Two ceramic substrates lie end to end on an earthed metal base, and this link carries 100 A from one to the other. The datum is the middle of the gap between them, at the height of their copper faces, with y along the module. Copper begins at y = −2 and y = 2 mm; the base shows in between, 1 mm below the datum. Bond wires on one side and the copper's edge on the other keep the link to x = 6.4 to 13 mm, and the copper on the positive side ends at y = 10.5 mm. A twisted control lead is later glued on top, its centre 7 mm above the datum. The substrates may sit at slightly different heights. All of it is covered by silicone gel, and 200,000 links are used a year.

Copper strip 1 mm thick and 5.6 mm wide fits between the wires and the substrate's edge. It is nickel plated for soldering and formed in a progressive die.

Laid flat, the strip would pass 1 mm above the earthed base. Two upright legs therefore lift the crest, whose underside is 4.5 mm above the copper and 5.5 mm above the base. The legs can also flex a little when the substrates differ in height. The crest's top, at 5.5 mm, leaves 1.5 mm below the lead's centre.

The feet reach out to y = ±8.5 mm. After the bends, each has a flat about 3 mm long, or 17 mm² of solder, and its end corners are rounded to 0.5 mm.

Along the strip's 23 mm, the resistance is 1.72 × 10⁻⁵ × 23/5.6 = 0.07 mΩ, so 100 A makes 0.7 W. Both feet carry that off into the substrates.

The part in OpenSCAD (millimetres):

```openscad
// Bridge. Here x = 0 is the middle of the strip's width, which lies at x = 9.9 from the brief's datum; y and z count from the datum itself.

$fn = 96;

FOIL_R = 0.5;
BEND = 1.2;  // inside radius of all bent strip, in thicknesses: the bends lie along the rolling direction
BRIDGE_W = 5.6;
BRIDGE_T = 1;
BRIDGE_L = 17;
BRIDGE_SPAN = 7.5;
BRIDGE_RISE = 4.5;

eps = 0.01;

function arc(centre, r, from, to) =
    let (steps = $fn / 4)
    [for (i = [0 : steps])
        let (a = from + (to - from) * i / steps)
        centre + r * [cos(a), sin(a)]];

function reversed(points) = [for (i = [len(points) - 1 : -1 : 0]) points[i]];
function mirrored(points) = [for (p = points) [-p[0], p[1]]];

// Half of the bridge's path, from the top to the foot's end, moved out by d from the middle line
function bridge_path(d) =
    let (
        r = (BEND + 0.5) * BRIDGE_T,
        y = BRIDGE_SPAN / 2,
        z = BRIDGE_T / 2
    )
    concat(
        arc([y - r, z + BRIDGE_RISE - r], r + d, 90, 0),
        arc([y + r, z + r], r - d, 180, 270),
        [[BRIDGE_L / 2 + eps, z + d]]
    );

// Strip bent along a middle line
module bent_strip(thickness, width) {
    upper = bridge_path(thickness / 2);
    lower = bridge_path(-thickness / 2);
    rotate([90, 0, 90])
        linear_extrude(width, center = true)
            polygon(concat(
                mirrored(reversed(upper)), upper,
                reversed(lower), mirrored(lower)
            ));
}

// Outline from above, with the feet's corners rounded
module bridge_outline() {
    offset(r = FOIL_R)
        square([BRIDGE_W - 2 * FOIL_R, BRIDGE_L - 2 * FOIL_R], center = true);
}

module bridge() {
    intersection() {
        bent_strip(BRIDGE_T, BRIDGE_W + 2 * eps);
        translate([0, 0, -eps])
            linear_extrude(BRIDGE_RISE + BRIDGE_T + 2 * eps)
                bridge_outline();
    }
}

bridge();
```
